At the lower end of a rotary table's platter spindle, a 0.6 mm brake disc has to be clamped on and the brake kept dry, although coolant and chips hit the table from below when it tilts. Measured downward from the spindle's end, which is 63 mm across and has a 42 mm recess 5 mm deep, a 38.1 mm through bore that must stay open and sixteen M4 threads on a 52 mm circle, a lip seal for a 70 mm shaft sits in the fixed brake cover from 2 to 7 mm, and below it the cover has a round recess of 167 mm diameter down to 9.8 mm, into which drain holes open at 65 mm radius. The part turns with the spindle at up to 80°/s and passes up to 270 Nm of braking torque, when the brake is quite dry; 300 a year.

One turned piece can clamp the brake disc, give the seal its running surface and shield both. I make it from 42CrMo4 bar bought at 30 HRC, which needs no hardening afterwards, grind it where the seal runs, and blacken it.

A 42 mm spigot centres it in the spindle, and a 63 mm nose presses the brake disc against the spindle's end. The 70 mm seal land stops 0.6 mm short of the brake disc, so the thin sheet can still bend outside the clamp. A small chamfer there leads the seal's lip on.

Sixteen M4 screws hold it. The braking torque is at most 270 Nm / 0.026 m = 10.4 kN at their circle, or 650 N each. They must be of class 12.9: tightened to 7 kN, each grips with 0.1 x 7 kN = 700 N even if the faces are oily, while class 8.8 at 4 kN would give only 400 N.

Below the seal it widens to a flange of 164 mm, 2.3 mm thick. This runs 0.5 mm under the cover and keeps direct spray off the seal and the drain holes. The 38.1 mm bore goes through, and widens to 42 mm over its last 3 mm.

The part in CadQuery (millimetres):

```python
"""Rotary disc. z points up, and the spindle's end lies at z = -0.5."""

import cadquery as cq

BELLY = -150
PILOT = 38.1
BRAKE_Z = -142.5
BEARING_BORE = 65
SPIGOT_D = 42
SPIGOT_H = 4
FIT = 0.02
LEAD_IN = 0.6
DISC_Z = -0.5
DISC_T = 0.6
CLAMP_Z = DISC_Z - DISC_T
FREE_Z = CLAMP_Z - 0.6
ROTARY_DISC_D = 164
ROTARY_BACK = -10.3
DISC_ROOM_Z = BELLY - BRAKE_Z
ROTARY_SEAL = (70, 78, 5)
CLEAR = {3: 3.2, 4: 4.5, 5: 5.5, 6: 6.6, 8: 9, 10: 11}


def steps(start, *lands):
    """The (r, z) corners of a stepped shaft or bore; each land is (diameter, where it ends)."""
    starts = [start] + [end for _, end in lands]
    return [(d / 2, z) for (d, end), begin in zip(lands, starts) for z in (begin, end)]


def led_in(profile, c=1):
    """A shaft's profile with a chamfer at each end."""
    (r0, z0), (r1, z1) = profile[0], profile[-1]
    return [(r0 - c, z0), (r0, z0 + c), *profile[1:-1], (r1, z1 - c), (r1 - c, z1)]


DISC_NOSE = (BEARING_BORE - 2, CLAMP_Z), (SPIGOT_D - FIT, DISC_Z + SPIGOT_H)
outside = led_in(steps(ROTARY_BACK, (ROTARY_DISC_D, DISC_ROOM_Z - 0.5), (ROTARY_SEAL[0], FREE_Z - 1))
                 + [(ROTARY_SEAL[0] / 2 - LEAD_IN, FREE_Z)] + steps(FREE_Z, *DISC_NOSE), 0.5)
inside = steps(ROTARY_BACK, (SPIGOT_D, ROTARY_BACK + 3), (PILOT, DISC_Z + SPIGOT_H))

result = (
    cq.Workplane("XZ")
    .polyline(outside + inside[::-1])
    .close()
    .revolve(360, (0, 0), (0, 1))
    .faces("<Z")
    .workplane(origin=(0, 0, ROTARY_BACK))
    .polarArray(52 / 2, 0, 360, 16)
    .cboreHole(CLEAR[4], 7.5, 3.2)
)
```
